At the end of each drone arm, a two-part pod holds the motor; this is the upper part. Datum: rotor axis, at the height of the arm's axis, where the lower part meets it.

- Motor base: 86 mm across, seated 19 mm up, with a 29.8 mm spigot below. Four M4 screws from inside, on a 38 mm circle. Its leads pass 32 mm inboard and need 10 mm.
- Arm tube: 35 mm outside, ends 62 mm inboard. Grip it over 70 mm together with the lower part, by M3 screws 111 and 123 mm inboard, 25.5 mm to each side. An M3 screw from above locates it 95 mm inboard.
- Two M3 screws come up from the lower part, 34 mm to each side of the rotor.
- Lamp: it sits in a nose of the lower part that reaches 54 mm outboard and is 56 mm wide at the joint. This part roofs it.

The turning magnet ring passes 22 mm up. Lift is 118 N, torque 5 N m. The controller inside needs cooling. Outdoors, chemicals. 1,800 a year.

A thin, ribbed shell needed 1,800 times a year suits die casting, in A380, powder-coated against chemicals. It parts at the arm's axis and all its walls lean with the draft. Screw holes are drilled and tapped afterwards in a jig.

The roof is 3 mm thick and flat under the motor's base, 3 mm below the magnet ring. The side walls are a little over 2 mm. A teardrop plan, 48 mm in radius round the motor, runs into a narrow neck over the tube.

Along the tube the casting stands back 0.4 mm from the joint, so the four clamp screws squeeze the tube and not the joint. At the middle of the grip, lift makes 118 × 0.097 = 11 N m, spread over the 70 mm.

Seven grooves across the neck add surface for cooling. They widen upward, so the casting draws from the die.

CAD program (CadQuery, mm):

```python
"""Pod top."""

import math
import cadquery as cq


class Bore:
    def __init__(self, at, d, depth, kind="drill"):
        self.at, self.d, self.depth, self.kind = at, d, depth, kind


BOTH = (1, -1)
PITCH = {2: 0.4, 2.5: 0.45, 3: 0.5, 4: 0.7, 5: 0.8, 6: 1}  # ISO 261, coarse
CLEAR = {3: 3.4, 4: 4.5, 5: 5.5}  # ISO 273, medium
DRILL_POINT = 0.3  # height of a 118 degree point, in diameters


def polar(r, degrees):
    return r * math.cos(math.radians(degrees)), r * math.sin(math.radians(degrees))


def ring(r, count, first=0):
    return [polar(r, first + 360 * k / count) for k in range(count)]


TUBE_D = 35
POD_R, POD_NECK, POD_BLEND, POD_END, POD_TUBE_STOP = 48, 22, 60, -132, -62
POD_TOP = 19
POD_TOP_SKIN, POD_TOP_ROOM = [(0, 0), (6, 0.3), (POD_TOP, 4.5)], [(-1, 2.3), (5, 2.6), (16, 6.2)]  # z, inset
POD_TOP_ROOTS = [(4, 1), (16.5, 8.5)]
POD_TOP_NOSE, POD_TOP_NOSE_ROOM = [(0, 54, 28), (5.5, 53.7, 27.7), (18, 43, 24)], [(-1, 51.6, 25.6), (4.5, 51.3, 25.3), (15, 41.5, 22)]
FIN_PITCH = 6
TOP_GROOVES = range(-100, -62, FIN_PITCH)
CLAMP_GAP, POD_LUG_H = 0.4, 6
POD_CLAMP_SCREWS = [(x, s * 25.5) for x in (-123, -111) for s in BOTH]
POD_CASE_SCREWS = [(0, s * 34) for s in BOTH]
POD_KEEPER_X, POD_KEEPER_Z = -95, 22.2
MOTOR_SCREWS, MOTOR_LEAD_X = ring(19, 4, 45), -32
POD_TOP_HOLES = [*[Bore((x, y, 0), 3, 6.5, "tap") for x, y in POD_CASE_SCREWS],
                 *[Bore((x, y, CLAMP_GAP), CLEAR[3], POD_LUG_H - CLAMP_GAP) for x, y in POD_CLAMP_SCREWS],
                 *[Bore((x, y, 16), CLEAR[4], 3) for x, y in MOTOR_SCREWS],
                 Bore((POD_KEEPER_X, 0, 17.4), 3, 5, "tap through"), Bore((MOTOR_LEAD_X, 0, 16), 10, 8)]


def spun(profile):
    """A solid of revolution about z, from (r, z) corners."""
    return cq.Workplane("XZ").polyline(profile).close().revolve(360, (0, 0, 0), (0, 1, 0))


def rod(at, d, length, end_d):
    """A cone that rises from a point."""
    return spun([(0, 0), (d / 2, 0), (end_d / 2, length), (0, length)]).translate(at)


def tap_drill_depth(hole):
    return hole.depth + 3 * PITCH[hole.d]


def drill(part, holes):
    """Cuts a table of holes into the part."""
    for hole in holes:
        r = hole.d / 2
        profile = [(0, 0), (r, 0), (r, hole.depth), (0, hole.depth)]
        if hole.kind == "tap":
            core, deep = r - PITCH[hole.d] / 2, tap_drill_depth(hole)
            profile[3:] = [(core, hole.depth), (core, deep), (0, deep + 2 * DRILL_POINT * core)]
        part = part.cut(spun(profile).translate(hole.at))
    return part


def pod_form(rows, end, lean=0.03):
    """The teardrop body through rows of (z, inset); its square end at x = end leans with the draft."""
    blend_y = POD_NECK + POD_BLEND
    blend_x = -math.sqrt((POD_R + POD_BLEND) ** 2 - blend_y ** 2)
    wires = []
    for z, inset in rows:
        x, y = end + lean * abs(z), POD_NECK - inset
        share = (POD_R - inset) / (POD_R + POD_BLEND)
        meet_x, meet_y = blend_x * share, blend_y * share
        wires.append(
            cq.Workplane("XY", origin=(0, 0, z))
            .moveTo(blend_x, y)
            .lineTo(x, y)
            .lineTo(x, -y)
            .lineTo(blend_x, -y)
            .tangentArcPoint((meet_x, -meet_y), relative=False)
            .threePointArc((POD_R - inset, 0), (meet_x, meet_y))
            .tangentArcPoint((blend_x, y), relative=False)
            .close()
            .val()
        )
    return cq.Workplane(obj=cq.Solid.makeLoft(wires, True))


def pod_nose(rows):
    wires = []
    for z, r, half in rows:
        x = math.sqrt(r ** 2 - half ** 2)
        wires.append(
            cq.Workplane("XY", origin=(0, 0, z))
            .moveTo(33, -half)
            .lineTo(x, -half)
            .threePointArc((r, 0), (x, half))
            .lineTo(33, half)
            .close()
            .val()
        )
    return cq.Workplane(obj=cq.Solid.makeLoft(wires, True))


def along_arm(profile, angle=360):
    """A solid of revolution about the arm's axis, from (r, x) corners."""
    return cq.Workplane("XY").polyline([(x, r) for r, x in profile]).close().revolve(angle, (0, 0, 0), (1, 0, 0))


def pod_half(skin, nose, roots, grooves, room):
    """The ribbed shell, the tube's seat and the clamp lugs."""
    slots = cq.Workplane("XZ")
    for x in grooves:
        slots = slots.polyline([(x - 1.1, 7), (x + 1.1, 7), (x + 1.8, 22), (x - 1.8, 22)]).close()
    slots = slots.extrude(POD_R + 1, both=True)

    spine = along_arm([(0, POD_END + 1.2), (23, POD_END + 1.9), (23, POD_END + 5), (20.4, POD_END + 5.3), (20.4, POD_TUBE_STOP), (15, POD_TUBE_STOP + 14), (0, POD_TUBE_STOP + 14)], 180)

    x0, x1 = POD_CLAMP_SCREWS[0][0] - 5.5, POD_CLAMP_SCREWS[-1][0] + 5.5
    lugs = (
        cq.Workplane("XY", origin=((x0 + x1) / 2, 0, 0))
        .placeSketch(cq.Sketch().rect(x1 - x0, 61).vertices().fillet(4.5))
        .extrude(POD_LUG_H, taper=2)
    )

    # the room ends at a sloping wall ahead of the tube
    wall_x = POD_TUBE_STOP + 4
    ahead = (
        cq.Workplane("XZ")
        .polyline([(wall_x - 0.3 * 2, -2), (POD_R, -2), (POD_R, 17), (wall_x + 0.3 * 17, 17)])
        .close()
        .extrude(POD_R + 1, both=True)
    )

    bore = along_arm([(0, POD_END - 1), (TUBE_D / 2, POD_END - 1), (TUBE_D / 2, POD_TUBE_STOP), (14.5, POD_TUBE_STOP + 1), (14.5, POD_TUBE_STOP + 16), (0, POD_TUBE_STOP + 18)])

    # the halves stay apart along the tube, so that the screws squeeze it
    gap = (
        cq.Workplane("XY")
        .box(POD_TUBE_STOP - POD_END + 1, 2 * POD_R, 2 * CLAMP_GAP, centered=(False, True, True))
        .translate((POD_END - 1, 0, 0))
    )

    return (
        pod_form(skin, POD_END)
        .cut(slots)
        .union(pod_form(roots, POD_END + 10))
        .union(pod_nose(nose))
        .union(spine)
        .union(lugs)
        .cut(pod_form(room, POD_END).intersect(ahead))
        .cut(bore)
        .cut(gap)
    )


def pod_top_casting():
    part = pod_half(POD_TOP_SKIN, POD_TOP_NOSE, POD_TOP_ROOTS, TOP_GROOVES, POD_TOP_ROOM)
    part = part.cut(pod_nose(POD_TOP_NOSE_ROOM))
    for x, y in POD_CASE_SCREWS:
        part = part.union(rod((x, y, 0), 6, 16.5, end_d=7.4))
    part = part.union(rod((POD_KEEPER_X, 0, 18.5), 8, POD_KEEPER_Z - 18.5, end_d=7))
    return part.cut(rod((0, 0, POD_TOP - 3), 29.9, 3, end_d=30.2))  # register for the spigot of the motor's base


result = drill(pod_top_casting(), POD_TOP_HOLES)
```
